A small gearmotor turns a worm through a pair of spur gears, and this is the one on the worm. Its brass partner has 22 involute teeth of module 0.5 and 20 degrees, 2.5 mm wide, at 10.5 mm centres. The worm's steel end is 2.97 mm across with a flat 1.0 mm from its axis; the flat is 4.5 mm long and ends in a step. The gear must go on by hand and stay tight without play. It runs in grease at up to 1,100 rpm and sees 0.076 N m when the motor stalls. Each product has two, so 2,000 are needed a year.

The centre distance leaves a 10 mm pitch circle, hence 20 teeth. Acetal runs quietly against brass, and injection moulding gives teeth and D-shaped bore in one shot. The pin gate sits on the face, so no tooth is scarred.

At stall the tooth force is 0.076 N m / 5 mm = 15 N. With a full fillet at the root, a tooth 2.5 mm wide would bend with 15 / (2.5 × 0.5 × 0.32) = 38 MPa. With sharp corners the root would be only 0.77 mm thick. When the load is at the tip, its line crosses the tooth's middle 5.41 mm from the axis, as 0.076 N m / 5.41 mm = 14 N, 1.06 mm above the root. That would give 6 × 14 × 1.06 / (2.5 × 0.77²) = 60 MPa, all of acetal's yield of about 60 MPa, and the sharp corner would add to it.

So the roots have a radius of 0.15 mm; it still clears the brass teeth. The worst section is then 0.82 mm thick and 0.96 mm below the load, and bends with 6 × 14 × 0.96 / (2.5 × 0.82²) = 48 MPa, below the yield.

A hub 5.5 mm across lengthens the bore to 4.5 mm, the whole of the flat, so the press fit and the drive have more length than the teeth alone would give. The bore is 2.91 mm, held between 2.87 and 2.94 mm. On the 2.97 mm shaft it is therefore always tight, by 0.03 to 0.10 mm, and needs no screw. The step at the flat's end stops the gear.

CAD program (build123d, mm):

```python
"""Worm gear. The spur gear on the worm, with a tooth toward the motor. Its D bore is pressed on by hand."""

import math
from build123d import *

MODULE, BACKLASH = 0.5, 0.05
GEAR_TEETH = 20
SPUR_W = 2.5
ROOT_R = 0.15  # sharp roots would bend to acetal's yield at stall
GEAR_HUB_D = 5.5
GEAR_L = 4.5
LEAD = math.pi * MODULE
SHAFT_D, SHAFT_FLAT, PRESS = 3, 2.5, 0.03
MOTOR_ANGLE = 75
MIN = Align.CENTER, Align.CENTER, Align.MIN


def gear_outline(teeth, z=0.0, turn=0.0):
    """Involute teeth of 20 degrees, with a tooth on +x before it is turned."""
    pitch = MODULE * teeth / 2
    base, root, tip = pitch * math.cos(math.radians(20)), pitch - 1.25 * MODULE, pitch + MODULE

    def half(r):
        roll = math.acos(min(base / r, 1))
        return (LEAD / 2 - BACKLASH) / (2 * pitch) + math.tan(math.radians(20)) - math.radians(20) - math.tan(roll) + roll

    def at(r, angle):
        return r * math.cos(angle), r * math.sin(angle), z

    edges, step, middle = [], 2 * math.pi / teeth, (root + tip) / 2
    for k in range(teeth):
        a = k * step + turn
        edges += [
            Edge.make_three_point_arc(*[at(r, a - half(r)) for r in (root, middle, tip)]),
            Edge.make_three_point_arc(at(tip, a - half(tip)), at(tip, a), at(tip, a + half(tip))),
            Edge.make_three_point_arc(*[at(r, a + half(r)) for r in (tip, middle, root)]),
            Edge.make_three_point_arc(at(root, a + half(root)), at(root, a + step / 2), at(root, a + step - half(root))),
        ]
    return Wire(edges)


def d_bore(d, flat):
    with BuildSketch() as outline:
        Circle(d / 2)
        with Locations((flat, 0)):
            Rectangle(d, d, align=(Align.MIN, Align.CENTER), mode=Mode.SUBTRACT)
    return outline.sketch


WORM_END_D = SHAFT_D - PRESS

with BuildPart() as gear:
    extrude(Face(gear_outline(GEAR_TEETH, turn=-math.radians(MOTOR_ANGLE))), amount=SPUR_W, dir=(0, 0, 1))
    fillet(gear.edges().filter_by(Axis.Z).filter_by(lambda e: math.hypot(e.center().X, e.center().Y) < MODULE * GEAR_TEETH / 2), ROOT_R)  # the edges inside the pitch circle
    Cylinder(GEAR_HUB_D / 2, GEAR_L, align=MIN)
    extrude(d_bore(WORM_END_D - 2 * PRESS, SHAFT_FLAT - SHAFT_D / 2 - PRESS), amount=GEAR_L, mode=Mode.SUBTRACT)

result = gear.part
```
